- Gives a robot's hand its grip: it lines the inside of a fixed, hard plastic finger.
- Datum: the corner where the finger's inner face bends. The face runs 8.3 mm back to the finger's root and 14.1 mm forward to the tip, turned 43° inward. The bend has a 2 mm radius.
- The face is 7.3 mm wide.
- With the hand shut, the opposite fingertip stands 1.2 mm off the forward face, from 4.6 to 7.8 mm beyond the bend.
- Objects: foam balls and kit parts up to 100 g. A jammed hand can press 42 N on one finger.
- Handled by pupils, dry rooms.
- 12,000 a year.

Hard plastic lets smooth objects slip, so the lining is soft TPU. The shut hand leaves 1.2 mm; I make the pad 1 mm thick, which keeps 0.2 mm free, so the hand closes without squeezing it.

A flat strip cut from sheet would try to straighten and lift at the bend. Moulding gives the pad the finger's own angle, with a 2 mm radius outside and 1 mm inside, so it lies at rest when bonded. It has the same section all along its width and is moulded on its side in a simple cavity.

It covers 6.8 mm behind the bend and 13.2 mm beyond, nearly to the tip, where small things are picked up. At 5.5 mm it is 0.9 mm narrower than the finger on each side, so that its edges aren't rubbed loose.

The model, in build123d:

```python
"""Finger pad. The corner of the finger's bend lies at x = 91.3, y = 8.5; x runs toward the fingertip, y from the pad into the finger, and z across the width from its middle."""

import math
from build123d import *

PALM_Y = 12
PALM_T = 3.5
GRIP_PAD_W, GRIP_PAD_T, GRIP_PAD_X = 5.5, 1, 84.5
ADD = Mode.ADD


def polar(r, degrees, about=(0, 0)):
    return about[0] + r * math.cos(math.radians(degrees)), about[1] + r * math.sin(math.radians(degrees))


def tan(degrees):
    return math.tan(math.radians(degrees))


def corners(points, inset=0):
    """Each corner (x, y, radius) of an outline moved in by inset, as the start, middle and end of its arc."""
    spots = [Vector(*p[:2]) for p in points]
    hand = math.copysign(1, sum(a.cross(b).Z for a, b in zip(spots, spots[1:] + spots[:1])))
    arcs = []
    for k, spot in enumerate(spots):
        a, b = (spot - spots[k - 1]).normalized(), (spots[(k + 1) % len(spots)] - spot).normalized()
        turn = math.atan2(a.cross(b).Z, a.dot(b))
        inward = Vector(-a.Y - b.Y, a.X + b.X).normalized() * hand
        spot += inward * (inset / math.cos(turn / 2))
        convex = math.copysign(1, turn * hand)
        r = max(points[k][2] - convex * inset, 0.2) if points[k][2:] and points[k][2] else 0
        reach = r * abs(math.tan(turn / 2))
        arcs.append((spot - a * reach, spot + inward * (convex * r * (1 / math.cos(turn / 2) - 1)), spot + b * reach))
    return arcs


def outline(points, z=0, inset=0, plane=Plane.XY):
    """A sketch of straight lines with rounded corners, at height z over the plane."""
    arcs, edges = corners(points, inset), []
    for (start, middle, end), following in zip(arcs, arcs[1:] + arcs[:1]):
        if (end - start).length > 1e-6:
            edges.append(Edge.make_three_point_arc(start, middle, end))
        if (following[0] - end).length > 1e-4:
            edges.append(Edge.make_line(end, following[0]))
    return Face(Wire(edges)).moved(plane.offset(z).location)


def pad(points, z0, z1, draft=0, inset=0, plane=Plane.XY, mode=ADD):
    """Extrudes an outline from z0 to z1; with draft it narrows on the way."""
    foot = outline(points, z0, inset, plane)
    if not draft:
        return extrude(foot, abs(z1 - z0), dir=plane.z_dir * math.copysign(1, z1 - z0), mode=mode)
    return loft([foot, outline(points, z1, inset + abs(z1 - z0) * tan(draft), plane)], ruled=True, mode=mode)


PALM_UNDER = [(67.8, PALM_Y), (70.7, PALM_Y - PALM_T), (91.3, PALM_Y - PALM_T, 2), (101.6, -1.2, 1), (104.2, -1.2, 1), (105.9, 1, 1)]


def finger_pad_outline():
    """Along the inside of the fixed finger, round its bend."""
    (x, y, r), tip = PALM_UNDER[2], PALM_UNDER[3]
    slope = math.degrees(math.atan2(tip[1] - y, tip[0] - x))
    end = polar(13.2, slope, (x, y))
    return [(GRIP_PAD_X, y), (x, y, r), end, polar(GRIP_PAD_T, slope - 90, end), (x + GRIP_PAD_T * tan(slope / 2), y - GRIP_PAD_T, r - GRIP_PAD_T), (GRIP_PAD_X, y - GRIP_PAD_T)]


FINGER_PAD = finger_pad_outline()

with BuildPart() as rubber:
    pad(FINGER_PAD, -GRIP_PAD_W / 2, GRIP_PAD_W / 2)

result = rubber.part
```
